Design the spring catch that holds a plug-in power supply in its bay, 500,000 a year. Measure from the outer face of the case's right wall (inward), the case's front face (back) and its underside (up), in mm.

- The wall is 1 thick, with slots 9.8 x 2.8 centred 15.5 back, 12.4 and 25.6 up, and free 2.1 holes at 50.5 back, 20.5 up and 65.5 back, 17.5 up.
- The bay wall stands up to 0.7 off the case. Its window catches at 11 back. Its front edge must push the catch in as the unit enters.
- A thumb pad sits 6.5 inward, its middle 19 up. Its pocket, 12.4 x 1.2 and 19.3 deep, opens 9 in front of the case; a window 10.2 x 3.6 in its inward side is centred 9 from the mouth.
- A stop allows 3.8 of inward travel at 4 back.
- Release: at most 25 N. Pull while caught: 150 N.

The catch, its spring and the pad's carrier can be one strip of 0.8 mm stainless 420, formed soft in a progressive die and then hardened.

- Two flanges form teeth standing 2 proud, so 1.3 still catches when the case stands 0.7 off. Their front faces are square. Their ramps are 7 long and begin 0.5 inside the wall's face, so the bay's edge can't butt against them.
- The strip bends from the front hole. It is set 2° outward and rests preloaded on the wall. Sinking the teeth flush takes about 10 N at the pad.
- At the stop about 12 N acts 70 mm from that hole: 840 N mm / 1.4 mm³ = 600 MPa. That is why it is hardened.
- A jog brings the tongue inward to the pad. A lanced barb, 3 x 10 and rising 0.7, springs into the pad's window.
- Two rivets share the 150 N pull, at 24 MPa.

The part in CadQuery (millimetres):

```python
"""Latch leaf, drawn as it rests on the wall, without its 2° set.

x = 0 is the case's left face and x = W the outer face of its right wall; y runs back from the front face and z up from the underside.
"""

import math
import cadquery as cq

W = 86.3
T = 1  # the case's wall
K = 2 * T  # outside radius of a bend
RELIEF, RELIEF_DEEP = 1.2, 0.6  # slots beside the bends
MID = 19  # height of the catch's middle
RIVET_HOLE = 2.1
LEAF_RIVETS = [(50.5, MID + 1.5), (65.5, MID - 1.5)]
INLET_X = 67
LEAF_T = 0.8
LEAF_H = 15.2
LEAF_END = 70
LEAF_X = W - T - LEAF_T  # its inner face
TOOTH_Y, TOOTH_LAND, TOOTH_OUT = (11, 20), 2, 2
RAMP_FOOT = W - 0.5  # the ramps begin inside the wall
RAMP_AT_BEND = TOOTH_Y[1] - (TOOTH_Y[1] - TOOTH_Y[0] - TOOTH_LAND) * (LEAF_X + K - RAMP_FOOT) / (W + TOOTH_OUT - RAMP_FOOT)
JOG_Y, JOG_R = -4.5, 1.6
TONGUE_H, TONGUE_L = 12, 19
BARB, BARB_Y, BARB_RISE = (3, 10), -18, 4  # long enough to spring down as the pad goes on
PAD_Y = -9
PAD_T = 3.6
PLUG_BODY = 22
TONGUE_X = INLET_X + (PLUG_BODY + PAD_T) / 2
X, Y, Z = cq.Vector(1, 0, 0), cq.Vector(0, 1, 0), cq.Vector(0, 0, 1)


def outline(*corners):
    """A sketch from its corners; a third number rounds that corner."""
    points = [c[:2] for c in corners]
    sketch = cq.Sketch().polygon([*points, points[0]])
    for x, y, r in (c for c in corners if len(c) == 3):
        sketch = sketch.vertices(cq.selectors.NearestToPointSelector((x, y, 0))).fillet(r).reset()
    return sketch


def relief(u, v, along, into):
    """Corners of a relief slot that begins at u, v, is crossed along one way and is sunk into the other."""
    steps = [(0, 0), (0, RELIEF_DEEP), (RELIEF, RELIEF_DEEP), (RELIEF, 0)]
    return [(u + a * along[0] + b * into[0], v + a * along[1] + b * into[1], *([0.5] if b else [])) for a, b in steps]


def bend(corner, a, b, length, r=K, t=T):
    """A square bend of outside radius r. Its legs leave the corner along a and b, and it runs along a x b."""
    outer = r - r * math.sqrt(0.5)
    inner = r - (r - t) * math.sqrt(0.5)
    return (
        cq.Workplane(cq.Plane(corner, a, a.cross(b)))
        .moveTo(0, r)
        .threePointArc((outer, outer), (r, 0))
        .lineTo(r, t)
        .threePointArc((inner, inner), (t, r))
        .close()
        .extrude(length)
    )


low, high, k, t, tongue = MID - LEAF_H / 2, MID + LEAF_H / 2, JOG_R + LEAF_T, LEAF_T, TONGUE_X - LEAF_T / 2
front, rear = TOOTH_Y


def edge(s):
    """Lower (s = -1) or upper (s = 1) edge of the leaf, with the reliefs beside its bend."""
    v = MID + s * (LEAF_H / 2 - K)
    return [
        (front - RELIEF, MID + s * LEAF_H / 2, 0.5),
        *relief(front - RELIEF, v, (1, 0), (0, -s))[1:],
        *relief(rear, v, (1, 0), (0, -s))[:3],
        (rear + RELIEF, MID + s * LEAF_H / 2, 0.5),
        (LEAF_END, MID + s * LEAF_H / 2, 2),
    ]


def side(s):
    """Lower (s = -1) or upper (s = 1) edge of the tongue."""
    return [
        (JOG_Y - JOG_R, MID + s * LEAF_H / 2),
        (PAD_Y, MID + s * LEAF_H / 2),
        (PAD_Y, MID + s * TONGUE_H / 2),
        (PAD_Y - TONGUE_L, MID + s * TONGUE_H / 2, 1.5),
    ]


plate = (
    outline((JOG_Y + k, low), *edge(-1), *edge(1)[::-1], (JOG_Y + k, high))
    .push(LEAF_RIVETS)
    .circle(RIVET_HOLE / 2, mode="s")
    .reset()
)
leaf = cq.Workplane("YZ", origin=(LEAF_X, 0, 0)).placeSketch(plate).extrude(t)
leaf = leaf.union(bend((LEAF_X, front, low), Z, X, rear - front, t=t))
leaf = leaf.union(bend((LEAF_X, front, high), X, -Z, rear - front, t=t))

# teeth: a square catch and a ramp
tooth = outline(
    (LEAF_X + K, front),
    (W + TOOTH_OUT, front, 0.3),
    (W + TOOTH_OUT, front + TOOTH_LAND, 0.5),
    (LEAF_X + K, RAMP_AT_BEND),
)
for z in (low, high - t):
    leaf = leaf.union(cq.Workplane("XY", origin=(0, 0, z)).placeSketch(tooth).extrude(t))

# the ramps run on into the bends
leaf = leaf.cut(
    cq.Workplane("XY", origin=(0, 0, low))
    .polyline([(LEAF_X + K, RAMP_AT_BEND), (LEAF_X + K, rear), (RAMP_FOOT, rear)])
    .close()
    .extrude(LEAF_H)
)

leaf = leaf.union(bend((W - T, JOG_Y, low), Y, -X, LEAF_H, k, t))
leaf = leaf.union(
    cq.Workplane("XY", origin=(tongue + k, JOG_Y, low))
    .box(W - T - tongue - 2 * k, t, LEAF_H, centered=False)
)
leaf = leaf.union(bend((tongue, JOG_Y + t, low), -Y, X, LEAF_H, k, t))
leaf = leaf.union(
    cq.Workplane("YZ", origin=(tongue, 0, 0))
    .placeSketch(outline(*side(-1), *side(1)[::-1]))
    .extrude(t)
)

# lanced barb that keeps the pad on
rise = BARB[1] * math.sin(math.radians(BARB_RISE))
barb = (
    cq.Workplane("XY", origin=(tongue, BARB_Y, MID))
    .polyline([(0, -BARB[1] / 2), (0, BARB[1] / 2), (-rise, BARB[1] / 2)])
    .close()
    .extrude(BARB[0] / 2, both=True)
)
leaf = leaf.union(barb).cut(barb.translate((t, 0, 0)))

result = leaf
```
